Moving table of a riveting machine, ten a year. Datum: its centre; x right, y back.

Below:
- Rails at x −455 and 422, to be sheltered. Two cross bars: M6 screws from above at x ±100, ±330; y −308, 297.
- Nut block: M6 at x −382.5, −327.5; y −155, −138.
- Stop lugs: M6 at x 239, 261; y −424, 228.
- Switch flags: M4 at x 300; y −440, −422, 146, 164.
- Manifold and switch box: M4 at x −219, −181; y −205, −237.

Above: a flat fixture, 690 mm square, with M10 screws at x, y ±286 and 12 mm dowels at (228, 228) and (−228, −228). Air lines rise at 252 mm from the centre on both axes.

A 12 mm punch works from below, up to 200 mm out. The columns stand 1,260 mm apart. Work weighs 50 kg; in a fault, 12 kN presses down near the middle.

A flat plate with a hole suits ten a year: S235, laser-cut from milled plate, ground on both faces, then drilled, reamed and tapped. It measures 1,066 x 1,050 x 19 mm. Its width reaches over both rails and leaves 97 mm to each column; its length does not shelter them whole. The rails are 1,240 mm long, so some of them always stands out, at the ends of travel up to 413 mm in front or 277 mm behind, and there only the blocks' wipers keep them clean. That misses the brief: each rail must get a bellows at both ends, from the block to the deck's edge. At least 178 mm is left there for it to fold into, and it must stay lower than the 57 mm between deck and table.

The middle hole is 450 mm, so a punch at 200 mm keeps 19 mm of air. Four 24 mm holes let the air lines up.

Thickness serves the threads first. M6 threads from below are 12 mm deep with 3 mm of drill beyond, and stay blind in 19 mm, so the top remains closed. The cross bars' screws are countersunk, because the fixture lies over them.

The plate weighs about 143 kg. Across the 877 mm between rails, with 600 mm of section beside the hole, 12 kN bends it by about 2.3 mm at some 73 MPa. It springs back. A thicker plate would be stiffer, but the drive would have to move its weight at every rivet.

The part in CadQuery (millimetres):

```python
"""Table. x and y start at its centre, and z = 0 is its underside."""

import cadquery as cq

SWITCH_LEAD = 18
CAM_HOLES = 18
BUFFER_L = 30
Y_RANGE, Y_OVER = (-180, 320), 12
TABLE_W, TABLE_D, TABLE_T, TABLE_Y = 1066, 1050, 19, 3
TABLE_HOLE = 450
BARS_Y = (-305, 300)
BAR_BOLTS_X = (-330, -100, 100, 330)
Y_SCREW_X = -355
Y_NUT_FACE = -175
Y_BLOCK_BOLTS = [(x, y) for x in (23, 40) for y in (-27.5, 27.5)]
STOP_X = 250
STOP_Y = -25
STOP_SIZE = (40, 48, 35)
STOP_BOLT_X = 11
LUG_SIZE = (40, 20, 39)
LUGS_Y = [STOP_Y + side * (STOP_SIZE[1] / 2 + BUFFER_L + Y_OVER + LUG_SIZE[1] / 2) - end for side, end in ((-1, Y_RANGE[1]), (1, Y_RANGE[0]))]
Y_SWITCH_X, Y_SWITCHES_Y = 300, (-140, -90, -40)  # home, back limit, front limit
Y_CAMS_Y = (Y_SWITCHES_Y[1] - SWITCH_LEAD - Y_RANGE[1], Y_SWITCHES_Y[2] + SWITCH_LEAD - Y_RANGE[0])
FIXTURE_BOLT, FIXTURE_DOWEL = 286, 228
AIR_HOLE_R = 252
AIR_HOLE_D = 24
MANIFOLD_AT = (-200, -205)
MANIFOLD_HOLES = 38
JUNCTION_AT = (-200, -237)
SCREWS = {4: (0.7, 4.5, 7, 8, 3), 5: (0.8, 5.5, 8.5, 10, 4), 6: (1, 6.6, 10, 11, 5), 8: (1.25, 9, 13, 14, 6), 10: (1.5, 11, 16, 18, 8)}
LEAD_IN = 0.5


def tap(body, points, m, depth):
    """A blind thread, with the tap drill three pitches deeper."""
    pitch = SCREWS[m][0]
    return (
        body.copyWorkplane(cq.Workplane("XY"))
        .pushPoints(points)
        .circle(m / 2)
        .cutBlind(depth)
        .pushPoints(points)
        .circle(round(m - pitch + 0.01, 1) / 2)
        .cutBlind(depth + 3 * pitch)
    )


def cam_holes(x=0, y=0):
    return [(x + side * CAM_HOLES / 2, y) for side in (-1, 1)]


def from_y_drive(points):
    """From the frame of the table's drive into the machine's."""
    return [(Y_SCREW_X - y, x) for x, y in points]


STOP_BOLTS = [(side * STOP_BOLT_X, 0) for side in (-1, 1)]
BAR_BOLTS = [(x, y) for x in BAR_BOLTS_X for y in BARS_Y]
MANIFOLD_BOLTS = [(side * MANIFOLD_HOLES / 2, 0) for side in (-1, 1)]
FIXTURE_DOWELS = [(side * FIXTURE_DOWEL, side * FIXTURE_DOWEL) for side in (-1, 1)]

under = [(x, y - TABLE_Y) for x, y in from_y_drive([(Y_NUT_FACE + x, y) for x, y in Y_BLOCK_BOLTS]) + [(STOP_X + x, y) for x, _ in STOP_BOLTS for y in LUGS_Y]]
small = [(Y_SWITCH_X, y - TABLE_Y) for at in Y_CAMS_Y for y, _ in cam_holes(at)] + [(x + dx, y) for x, y in (MANIFOLD_AT, JUNCTION_AT) for dx, _ in MANIFOLD_BOLTS]

table = (
    cq.Workplane("XY")
    .box(TABLE_W, TABLE_D, TABLE_T, centered=(True, True, False))
    .faces(">Z")
    .workplane()
    .hole(TABLE_HOLE)
    .polarArray(AIR_HOLE_R, 0, 360, 4)
    .hole(AIR_HOLE_D)
    # For screws to ISO 10642.
    .pushPoints([(x, y - TABLE_Y) for x, y in BAR_BOLTS])
    .cskHole(SCREWS[6][1], 2 * 1.12 * 6, 90)
    .rarray(2 * FIXTURE_BOLT, 2 * FIXTURE_BOLT, 2, 2)
    .hole(10)
    # Bores with a lead-in.
    .pushPoints(FIXTURE_DOWELS)
    .cskHole(12, 12 + 2 * LEAD_IN, 90)
)
table = tap(table, under, 6, 12)
table = tap(table, small, 4, 12)

result = table
```
